Inside a small ball-shaped gimbal camera, one part carries everything and turns on the tilt axis. It weighs about 180 g complete, must take 3 g, and we make 5,000 a year.

Origin: camera's centre; x is the tilt axis, z points to the lens. The bearings' inner rings, 6.4 mm across, face us at x = 26.2 and -25.9. Hollow M5 x 0.5 bolts come through them and reach in 5 mm; wires leave the end of the one at -x. The shell is 48 x 56 mm inside, with 10.1 mm openings on the axis. Its posts meet us at z = 1 and -1, with 2.2 mm screws at x = ±17, y = ±14. The lens module stands at z = 1, with M2 screws from behind at x = 0, y = ±9.

The processor board lies at z = -4.5, with M2 screws at (8.5, 12.5) and (-8.5, -12.5). Its chip, 11 x 9 mm at z = -3, gives off most of 4 W. The gyro board lies at z = 4, with M2 screws at (±11, -19.5), and must move exactly as the lens does.

Lens and gyro have to move as one, and the chip needs somewhere to send its heat. Both call for a single metal part, and with this many posts it is best die-cast, in A380.

It is a plate 46 x 37 mm and 2 mm thick in the plane where the shells meet, so the shells clamp it between their posts. A 10 mm trunnion stands out at each side and ends in a 6.3 mm land. The land touches only the bearing's inner ring; a wider face would rub on the outer one. Both trunnions are tapped M5 x 0.5 after casting. Behind each is a window; the one at -x lets the wires out of the hollow bolt.

Posts of 5.4 mm rise to the processor and gyro boards and are tapped M2. A 13 x 10 mm pad reaches to z = -3 and meets the chip. The clearance holes are cast at 2.6 mm. The load is only 0.18 x 3 x 9.81 = 5.3 N, so stiffness and castable walls set the sizes.

The model, in build123d:

```python
"""Chassis."""

import math
from build123d import *

M2 = 2
BEARING_BORE = 5
LAND_D = 6.3
LAND = 0.5
IDLER_FLOAT = 0.3  # the bearing at -x lies this much nearer to the centre
BOLT_TIP = 5
TILT_SEAT = 25.7
CAMERA_SCREWS = [(s * 17, t * 14) for s in (1, -1) for t in (1, -1)]
CHASSIS, TRUNNION_D = (46, 37, 2), 10
MODULE_SCREWS, PROCESSOR_SCREWS, PROCESSOR_Z = ((0, 9), (0, -9)), ((8.5, 12.5), (-8.5, -12.5)), 4.5
GYRO_Y = -20.5
GYRO_Z = 4
GYRO_SCREWS = ((11, 1), (-11, 1))
CUT = Mode.SUBTRACT


def tan(a):
    return math.tan(math.radians(a))


def shape(points, plane=Plane.XY, r=0):
    """A sketch through the points, its corners rounded by r."""
    if sum(a[0] * b[1] - a[1] * b[0] for a, b in zip(points, [*points[1:], points[0]])) < 0:
        points = points[::-1]
    with BuildSketch(plane) as sketch:
        Polygon(*points, align=None)
        if r:
            fillet(sketch.vertices(), r)
    return sketch.sketch


class Rod(BasePartObject):
    """A round boss or hole from a to b, d across at a. Draft narrows it toward b; negative draft widens it."""

    def __init__(self, d, a, b, draft=0, mode=Mode.ADD):
        way = Vector(b) - Vector(a)
        plane, end = Plane(a, z_dir=way), d / 2 - way.length * tan(draft)
        super().__init__(Solid.make_cone(d / 2, end, way.length, plane) if draft else Solid.make_cylinder(d / 2, way.length, plane), mode=mode)


class Boss(Rod):
    """The same along z."""

    def __init__(self, d, z0, z1, draft=0, mode=Mode.ADD):
        super().__init__(d, (0, 0, z0), (0, 0, z1), draft, mode)


class Pad(BasePartObject):
    """A block or pocket of the sizes x and y (a length about the middle, or from and to) at z0, which draft narrows toward z1."""

    def __init__(self, x, y, z0, z1, draft=0, r=0, plane=Plane.XY, mode=Mode.ADD):
        (x0, x1), (y0, y1) = (v if isinstance(v, tuple) else (-v / 2, v / 2) for v in (x, y))
        ends = []
        for z, less in ((z0, 0), (z1, abs(z1 - z0) * tan(draft))):
            corners = [(x0 + less, y0 + less), (x1 - less, y0 + less), (x1 - less, y1 - less), (x0 + less, y1 - less)]
            ends.append(shape(corners, Plane.XY.offset(z), r and max(r - less, 0.2)).face())
        block = Solid.make_loft([end.outer_wire() for end in ends], ruled=True) if draft else Solid.extrude(ends[0], Vector(0, 0, z1 - z0))
        super().__init__(plane.location * block, mode=mode)


SIDES = [Rot(0, 0, 0), Rot(0, 0, 180)]


def land(at):
    """The shoulder for a bearing's inner ring; at lies on the trunnion's end face."""
    with Locations(at):
        Boss(LAND_D + 2 * LAND, 0, LAND, 45)


TILT_ZERO = TILT_SEAT + LAND
TRUNNIONS = {1: TILT_SEAT, -1: TILT_SEAT - IDLER_FLOAT}
GYRO_POSTS = [(x, GYRO_Y + y) for x, y in GYRO_SCREWS]
machined = True

width, height, thick = CHASSIS
inner = TILT_SEAT - BOLT_TIP - 0.5
with BuildPart() as chassis:
    for side in (1, -1):
        Pad(width, height, 0, side * thick / 2, 2, 5)
    for side, seat in TRUNNIONS.items():
        Rod(TRUNNION_D, (side * (inner - 1), 0, 0), (side * seat, 0, 0))
        land(Pos(side * seat, 0) * Rot(0, 90 * side, 0))
    with Locations(*GYRO_POSTS):
        for z in (GYRO_Z, -thick / 2):
            Boss(5.4, 0, z, 2)
    with Locations(*SIDES):
        for side in (1, -1):
            Pad((inner - 6, inner + 0.2), TRUNNION_D + 1, side * 6, 0, 2, mode=CUT)  # the leads come out here
    with Locations(*PROCESSOR_SCREWS):
        Boss(5.4, 0, -PROCESSOR_Z, 2)
    Pad(13, 10, 0, -3, 3, 1.5)  # takes the processor's heat
    with Locations(*CAMERA_SCREWS, *MODULE_SCREWS):
        Boss(2.6, 1.1, -1.1, 2, CUT)
    if machined:
        for side in (1, -1):
            Rod(BEARING_BORE, (side * (inner - 1), 0, 0), (side * TILT_ZERO, 0, 0), mode=CUT)  # M5 x 0.5
        with Locations(*PROCESSOR_SCREWS, *GYRO_POSTS):
            Boss(M2, -PROCESSOR_Z, GYRO_Z, mode=CUT)

result = chassis.part
```
